The four leg tops of a folding chair are open steel tubes, 18 mm outside, in plain view beside the sitter's hands. Each needs a closure, 12,000 a year in all. The top has a reamed bore, 14.5 mm in diameter and 5.5 mm deep. The closure must cover the cut edge and stay in without glue. When the chair is folded, a 16 mm steel bar comes to rest on two of them. It may stand no more than 3 mm above the tube. Use is indoors, with wiping by damp cloth.

At 12,000 a year, a cap cold-headed in one piece from C10C wire suits the job, and steel takes the bar's knocks. It is chromed to match the tube.

The head is 20 mm across, so it overlaps the tube's edge by 1 mm all round. Its rim is 1.2 mm high with a 0.8 mm dome on top, 2 mm in all. Left sharp, the edge where the dome meets the rim could be felt by a hand, and the rim's lower edge, 1 mm out from the tube, could scratch too. Both have a radius of 0.4 mm. The head's flat underside still reaches 0.6 mm beyond the tube, so the head covers the tube's edge.

The stem is 5 mm long, which leaves 0.5 mm below it in the bore, so the head seats first. It is knurled to 0.4 mm over the bore, and the ridges bite as it is pressed in. The stem is hollow with a 1.5 mm wall, so it can give a little and not split the tube. Its end tapers by 0.5 mm a side to start it straight. There is no undercut, so the cap leaves the heading die freely.

CAD program (CadQuery, mm):

```python
"""Leg cap."""

import math

import cadquery as cq

LEG_CAP_D, LEG_CAP_RIM = 20, 1.2
DOME = 0.8
EDGE_R = 0.4  # on the rim's upper and lower edges, which hands may touch
STEM_GRIP = 0.08  # the stems are knurled to 0.4 over the bore, and drawn plain as pressed in
STEM_L, STEM_WALL, LEAD_IN = 5, 1.5, 0.5
CAP_SEAT_D = 14.5
LEG_CAP = (LEG_CAP_D, LEG_CAP_RIM, CAP_SEAT_D)


def make_cap(rim_d, rim_h, bore):
    """A low dome on z = 0, with its hollow stem below."""
    stem_r, hollow_r = (bore + STEM_GRIP) / 2, bore / 2 - STEM_WALL
    rim_r, top = rim_d / 2, rim_h + DOME
    dome_r = (rim_r**2 + DOME**2) / (2 * DOME)
    mid_z = top - dome_r + math.sqrt(dome_r**2 - (rim_r / 2) ** 2)
    return (
        cq.Workplane("XZ")
        .moveTo(0, top)
        .threePointArc((rim_r / 2, mid_z), (rim_r, rim_h))
        .lineTo(rim_r, 0)
        .lineTo(stem_r, 0)
        .lineTo(stem_r, 2 * LEAD_IN - STEM_L)
        .lineTo(stem_r - LEAD_IN, -STEM_L)
        .lineTo(hollow_r, -STEM_L)
        .lineTo(hollow_r, -LEAD_IN)
        .lineTo(0, -LEAD_IN)
        .close()
        .revolve(360, (0, 0, 0), (0, 1, 0))
        .faces("%CYLINDER").faces(">Z").edges("%CIRCLE")  # the rim's two edges
        .fillet(EDGE_R)
    )


result = make_cap(*LEG_CAP)
```
